On a sack robot, this link hangs on the elbow shaft and passes the levelling motion from a lower rod to an upper rod, so that the sack stays level.

Datum: elbow axis and the arm's middle plane; x forward, y up, depth measured outward to the left.
- Elbow shaft: two taper roller bearings 60 × 95 × 23, 8 mm apart, the first 173 deep; inboard of them a seal 70 × 95 × 10.
- Bearing cap outside: six M6 on a 114 circle, at depth 235.
- Upper rod's stud at (290, 255): 35 mm shank, head seated at depth 153.
- Lower rod's stud at (−312, 194): same shank, head seated at depth 178; the rod's middle runs at depth 246.
- Each stud grips 40 mm and has six M6 on a 51 circle under its 66 mm head.
- Rod forces up to 10 kN, reversing.
- Keep outside depth 140.
- Dusty hall; 300 a year.

Three pivots at three depths have to stay true to each other, so I make one piece: a triangular plate with a boss at each corner. Sand casting gives the stepped bosses without welding. Ductile iron stands the reversing load.

The plate is 28 mm thick. An oval window, about 224 × 104 mm, takes out metal between the limbs.

The lower rod runs about 46 mm outboard of the bearings' middle, so 10 kN tilts the plate with 460 N·m. The hub is therefore 75 mm wide and holds both bearings. An 8 mm shoulder of 86 mm bore stands between their outer rings and takes thrust either way. The rings' seats are bored from opposite faces, and the inner one runs on to hold the seal.

The stud lugs are 96 mm across and 40 thick, bored 35. Each stud's head bears on a machined seat.

CAD program (build123d, mm):

```python
"""Elbow plate. X is forward and Y up from the elbow axis; Z = 0 is the arm's middle plane, and depth runs toward -Z."""

import functools
import math
from collections import namedtuple
from build123d import *

ANCHOR, LEVER = (-312, 194), (290, 255)  # short sides of the two levelling parallelograms
DRAFT, STOCK, LEAD_IN = 1.5, 4, 1
EDGE_BREAK = 0.5
RIM_ROUND = 9
PITCH = {3: 0.5, 4: 0.7, 5: 0.8, 6: 1, 8: 1.25, 10: 1.5, 12: 1.75, 16: 2, 20: 2.5}
TIGHT = 0.04  # off a bore that a bearing is pressed into
Taper = namedtuple("Taper", "name bore od width cup grams")
T30 = Taper(32006, 30, 55, 17, 13, 170)
T60 = Taper(32012, 60, 95, 23, 17.5, 590)
Eye = namedtuple("Eye", "bearing seal_shaft seal_od seal_w d width pcd screw between", defaults=(0,))
ROD_EYE = Eye(T30, 35, 47, 7, 96, 50, 76, 10)
HUB_EYE = Eye(T60, 70, 95, 10, 140, 75, 114, 12, 8)
LUG = 40
STUD_PCD = 51
STUD_SEAT = 70
LOWER_LUG = 178
UPPER_LUG = 153
HUB_SHOULDER = 86
PLATE_IN, PLATE_OUT, PLATE_HUB, LUG_R, PLATE_WINDOW = 163, 191, 160, 48, ((0, 132), 112, 52, 6)
UP = Vector(0, 0, 1)
DOWN = Vector(0, 0, -1)
FRONT = Vector(1, 0, 0)
LEFT = Vector(0, 1, 0)


def polar(r, angle):
    return Vector(r * math.cos(math.radians(angle)), r * math.sin(math.radians(angle)))


def corners(*points):
    """A polygon of (x, y) or (x, y, corner radius)."""
    turns = []
    for a, b, c in zip(points[-1:] + points[:-1], points, points[1:] + points[:1]):
        tip, r = Vector(b[:2]), b[2] if len(b) > 2 else 0
        u, v = (Vector(a[:2]) - tip).normalized(), (Vector(c[:2]) - tip).normalized()
        half = math.radians(u.get_angle(v)) / 2
        turns.append((tip + u * r / math.tan(half), tip + (u + v).normalized() * (r / math.sin(half) - r), tip + v * r / math.tan(half)) if r else (tip,))
    edges = []
    for turn, following in zip(turns, turns[1:] + turns[:1]):
        edges += [Edge.make_three_point_arc(*turn)] if len(turn) == 3 else []
        edges.append(Edge.make_line(turn[-1], following[0]))
    return Face(Wire(edges))


def belt(*circles):
    """The outline that a taut belt takes, anticlockwise round circles (x, y, r); a negative r is a hollow."""
    runs = []
    for (x0, y0, r0), (x1, y1, r1) in zip(circles, circles[1:] + circles[:1]):
        side = math.degrees(math.atan2(y1 - y0, x1 - x0) + math.asin((r0 - r1) / math.hypot(x1 - x0, y1 - y0))) - 90
        runs.append((Vector(x0, y0) + polar(r0, side), Vector(x1, y1) + polar(r1, side)))
    edges = []
    for (a, b), (c, _) in zip(runs, runs[1:] + runs[:1]):
        edges += [Edge.make_line(a, b), Edge.make_tangent_arc(b, b - a, c)]
    return Face(Wire(edges))


def slab(outline, z0, z1, edge=5, parting=None, at=Plane.XY):
    """An outline drawn from the parting to z0 and z1, with draft and round edges."""
    parting = (z0 + z1) / 2 if parting is None else parting
    with BuildPart() as body:
        for z in (z0, z1):
            if z != parting:
                extrude(Pos(0, 0, parting) * outline, abs(z - parting), dir=(0, 0, z - parting), taper=DRAFT)
        if edge:
            fillet([e for e in body.edges() if any(z != parting and all(abs((e @ t).Z - z) < 0.01 for t in (0, 0.5, 1)) for z in (z0, z1))], edge)
    return at.location * body.part


def spun(*points):
    """A body of revolution about Z from (radius, height) or (radius, height, corner radius)."""
    with BuildPart() as body:
        revolve(Plane.XZ * corners(*points), Axis.Z)
    return body.part


def boss(centre, r, z0, z1, edge=4, parting=0, at=Plane.XY):
    """A round boss that tapers away from the parting."""
    mid, slope = min(max(parting, z0), z1), math.tan(math.radians(DRAFT))
    flank = [(r - slope * (mid - z0), z0, edge)] + [(r, mid)] * (z0 < mid < z1) + [(r - slope * (z1 - mid), z1, edge)]
    return at.location * Pos(*centre) * spun((0, z0), *flank, (0, z1))


Cut = namedtuple("Cut", "kind way spots d depth more")


def facing(spot, way):
    """The plane through a point that looks along way."""
    across = LEFT if abs(way.X) > 0.9 else FRONT
    return Plane(spot, x_dir=across - way * across.dot(way), z_dir=way)


def ring(count, pcd, centre, way=UP, start=0, every=None):
    """Points on a bolt circle; start may be several angles."""
    plane = facing(centre, way)
    return [plane.from_local_coords(polar(pcd / 2, s + k * (every or 360 / count))) for k in range(count) for s in (start if isinstance(start, tuple) else (start,))]


def feature(kind, way, spots, d, depth, **more):
    return Cut(kind, way, [Vector(s) for s in (spots if isinstance(spots, list) else [spots])], d, depth, more)


def faced(way, spots, d, stock=STOCK, cored=0):
    """A round face, cleared of the stock that stands above it."""
    return feature("face", way, spots, d, stock, cored=cored)


def seat(way, spots, d, depth, cored=0, through=False, wall=None, lead=True):
    """A fitted bore with a lead-in, unless the casting has one; wall: the metal at each end of a bore through a fork."""
    return feature("seat", way, spots, d, depth, cored=cored, through=through, wall=wall, lead=lead)


def pocket(way, spots, d, depth, cored=0):
    return feature("pocket", way, spots, d, depth, cored=cored)


def tapped(way, spots, size, depth):
    return feature("tap", way, spots, size, depth)


def broken(way, spots, size, r, outside=False):
    """The chamfer along an opening or outline, size long and wide, with round corners."""
    return feature("edge", way, spots, 2 * r, EDGE_BREAK, size=size, outside=outside)


def tap_drill(size):
    return {8: 6.8, 12: 10.2}.get(size, size - PITCH[size])


def cutter_room(cut):
    """What one cut takes away, with its mouth at the origin."""
    r, deep, point = cut.d / 2, cut.depth, math.tan(math.radians(20))
    if cut.kind == "window":
        (length, width), above = cut.more["size"], cut.more["stock"]
        with BuildPart() as room:
            with BuildSketch(Plane.XY.offset(above)):
                SlotOverall(length, width) if cut.d == width else RectangleRounded(length, width, r)
            extrude(amount=-above - deep)
        return room.part
    if cut.kind == "keyseat":
        return plate(belt(*[(0, side * (cut.more["length"] / 2 - r), r) for side in (-1, 1)]).moved(Pos(0, 0, -deep)), deep)
    if cut.kind == "centre":
        return spun((0, 0), (r, 0), (0, -deep))
    if cut.kind == "spigot":
        return spun((r - LEAD_IN, 0), (r, -LEAD_IN), (r, -deep), (cut.more["outer"] / 2, -deep), (cut.more["outer"] / 2, 0))
    if cut.kind == "face":
        side = [(r, deep + 2 * STOCK), (r, 0), (0, 0)]
    elif cut.kind == "seat" and cut.more["lead"]:
        side = [(r + LEAD_IN, 0), (r, -LEAD_IN)] + ([(r, LEAD_IN - deep), (r + LEAD_IN, -deep)] if cut.more["through"] else [(r, -deep)]) + [(0, -deep)]
    elif cut.kind == "edge":  # of a round opening
        side = [(r + 2 * deep, deep), (r - deep, -2 * deep), (0, -2 * deep)]
    elif cut.kind == "groove":
        side = [(r, -deep), (r, -deep - cut.more["width"]), (0, -deep - cut.more["width"])]
    elif cut.kind == "tap":
        core, floor = tap_drill(cut.d) / 2, -deep - 3 * PITCH[cut.d]
        side = [(r, 0), (r, -deep), (core, -deep), (core, floor), (0, floor - core * point)]
    elif cut.kind == "ream":
        side = [(r, 0), (r, -deep), (r - 0.04, -deep), (r - 0.04, -deep - 2), (0, -deep - 2 - r * point)]
    elif "countersink" in cut.more:
        rim = cut.more["countersink"] / 2
        side = [(rim + 0.5, 0.5), (r, r - rim), (r, -deep), (0, -deep - r * point)]
    else:
        side = [(r, 0), (r, -deep), (0, -deep - r * point * (cut.kind == "drill"))]
    return spun((0, side[0][1]), *side)


def machine(cuts):
    """Takes the cuts out of the part that is being built."""
    rooms = [facing(spot, cut.way).location * room for cut in cuts for room in [cutter_room(cut)] for spot in cut.spots]
    if rooms:
        add(rooms, mode=Mode.SUBTRACT)


def bearing_floor(eye):
    """From an eye's sealed face to its first bearing."""
    return eye.seal_w + 3


def lug_cuts(centre, way, stock=STOCK, sunk=False):
    """The lug of a stud, whose head lies at centre and looks along way. sunk: only the head's seat is faced."""
    centre, d = Vector(centre), 2 * LUG_R + 6
    return [faced(way, centre, STUD_SEAT if sunk else d, stock), faced(-way, centre - way * LUG, d),
            seat(-way, centre - way * LUG, ROD_EYE.seal_shaft, LUG, through=True), tapped(way, ring(6, STUD_PCD, centre, way), 6, 14)]


def bore_core(centre, d, z0, z1, parting=0, at=Plane.XY):
    """The core of a bore that is machined to d, with a print at each end."""
    return boss(centre, d / 2 - 3, z0 - 28, z1 + 28, 2, parting, at)


PLATE_MID = -(PLATE_IN + PLATE_OUT) / 2


@functools.cache
def plate_outside():
    centre, long, high, tilt = PLATE_WINDOW
    with BuildPart() as plate:
        add(slab(belt((0, 0, HUB_EYE.d / 2 - 3), (*LEVER, LUG_R - 3), (*ANCHOR, LUG_R - 3)), -PLATE_OUT, -PLATE_IN, 6))
        for z in (-PLATE_OUT - 1, -PLATE_IN + 1):
            flare = abs(z - PLATE_MID) * 0.1
            loft([Pos(*centre, h) * Rot(0, 0, tilt) * Face(Wire([Edge.make_ellipse(long + grow, high + grow)])) for h, grow in ((PLATE_MID, 0), (z, flare))], mode=Mode.SUBTRACT)
        add(boss((0, 0), HUB_EYE.d / 2 + 1, -PLATE_HUB - HUB_EYE.width - STOCK, -PLATE_HUB + STOCK, RIM_ROUND, PLATE_MID))
        add(boss(LEVER, LUG_R, -UPPER_LUG - LUG - STOCK, -UPPER_LUG + STOCK, RIM_ROUND, PLATE_MID))
        add(boss(ANCHOR, LUG_R, -LOWER_LUG - LUG - STOCK, -PLATE_IN + 2, RIM_ROUND, PLATE_MID))
    return plate.part


def plate_core():
    return bore_core((0, 0), HUB_SHOULDER, -PLATE_HUB - HUB_EYE.width, -PLATE_HUB, PLATE_MID)


HUB_FACE, HUB_CUP = Vector(0, 0, -PLATE_HUB - HUB_EYE.width), bearing_floor(HUB_EYE) + T60.width  # the shoulder from the hub's inner face
PLATE_CUTS = [
    faced(DOWN, HUB_FACE, HUB_EYE.d + 4, cored=HUB_SHOULDER - 10), seat(DOWN, HUB_FACE, T60.od - TIGHT, HUB_EYE.width - HUB_CUP - HUB_EYE.between, HUB_SHOULDER - 10),
    faced(UP, (0, 0, -PLATE_HUB), HUB_EYE.d + 4, cored=HUB_SHOULDER - 10), seat(UP, (0, 0, -PLATE_HUB), T60.od - TIGHT, HUB_CUP, HUB_SHOULDER - 10),
    pocket(UP, (0, 0, -PLATE_HUB - HUB_CUP), HUB_SHOULDER, HUB_EYE.between + 0.5, HUB_SHOULDER - 10), tapped(DOWN, ring(6, HUB_EYE.pcd, HUB_FACE, DOWN), 6, 14),
    *lug_cuts((*LEVER, -UPPER_LUG), UP), *lug_cuts((*ANCHOR, -LOWER_LUG), UP, LOWER_LUG - PLATE_IN + 2, True), broken(UP, (*ANCHOR, 2 - PLATE_IN), (STUD_SEAT, STUD_SEAT), STUD_SEAT / 2),
]


def plate(flat, thickness, cuts=()):
    with BuildPart() as piece:
        extrude(flat, thickness, dir=UP)
        machine(cuts)
    return piece.part


outside = plate_outside()
core = plate_core()
cuts = PLATE_CUTS

with BuildPart() as piece:
    add(outside)
    if core:
        add(core, mode=Mode.SUBTRACT)
    machine(cuts)

result = piece.part
```
